A 62 kg walking robot needs a grip and a cushion under each foot.

Datum: the ankle's vertical line, with -y toward the toes.
- It is glued under a flat aluminium plate with round ends: radius 39 mm about y = -117, and 31 mm about y = 36.
- A plastic shoe stands on its rim. That is 88 mm wide at the toes and 72 at the heel, from y = -161 to y = 72.
- Four button heads, 9.5 mm across and 2.75 mm high, stick out of the plate on the centre line at y = -38, -19, 19 and 36.
- It carries the whole robot with 6 kg of load on one foot, on smooth indoor floors.
- The same piece for left and right; 200 a year.

A flat pad of one thickness can be cut from rubber sheet with a steel-rule die, which costs little even for 200 pieces. The outline is two arcs joined by straight lines: radius 45 mm at the toes and 37 at the heel, on the plate's own centres. So it stands 6 mm outside the plate, which gives the shoe a rim to be glued to, and 1 mm outside the shoe, so that rubber meets an obstacle first. It is symmetrical about its centre line and fits either foot.

The sheet is 8 mm thick. Four 10 mm holes let the screw heads sink in, so the pad lies flat on the plate, and 5.25 mm can wear away before steel touches the floor. Pressure is no concern: 68 kg × 9.81 on about 17,500 mm² is 0.04 MPa.

The model, in CadQuery:

```python
"""Sole."""

import math
import cadquery as cq

SOLE_T = 8
TOE = (-117, 45)
HEEL = (36, 37)
FOOT_SCREWS = [(0, y) for y in (-38, -19, 19, 36)]


def foot_plan():
    """The outline around the toe and heel circles, each given as (y, r), joined by their outer tangents."""
    (toe_y, toe_r), (heel_y, heel_r) = TOE, HEEL
    lean = math.asin((toe_r - heel_r) / (heel_y - toe_y))
    c, s = math.cos(lean), math.sin(lean)
    return (
        cq.Workplane("XY")
        .moveTo(toe_r * c, toe_y + toe_r * s)
        .lineTo(heel_r * c, heel_y + heel_r * s)
        .threePointArc((0, heel_y + heel_r), (-heel_r * c, heel_y + heel_r * s))
        .lineTo(-toe_r * c, toe_y + toe_r * s)
        .threePointArc((0, toe_y - toe_r), (toe_r * c, toe_y + toe_r * s))
        .close()
    )


sole = (
    foot_plan()
    .extrude(SOLE_T)
    .faces(">Z")
    .workplane(origin=(0, 0, SOLE_T))
    .pushPoints(FOOT_SCREWS)
    .hole(10)
)

result = sole
```
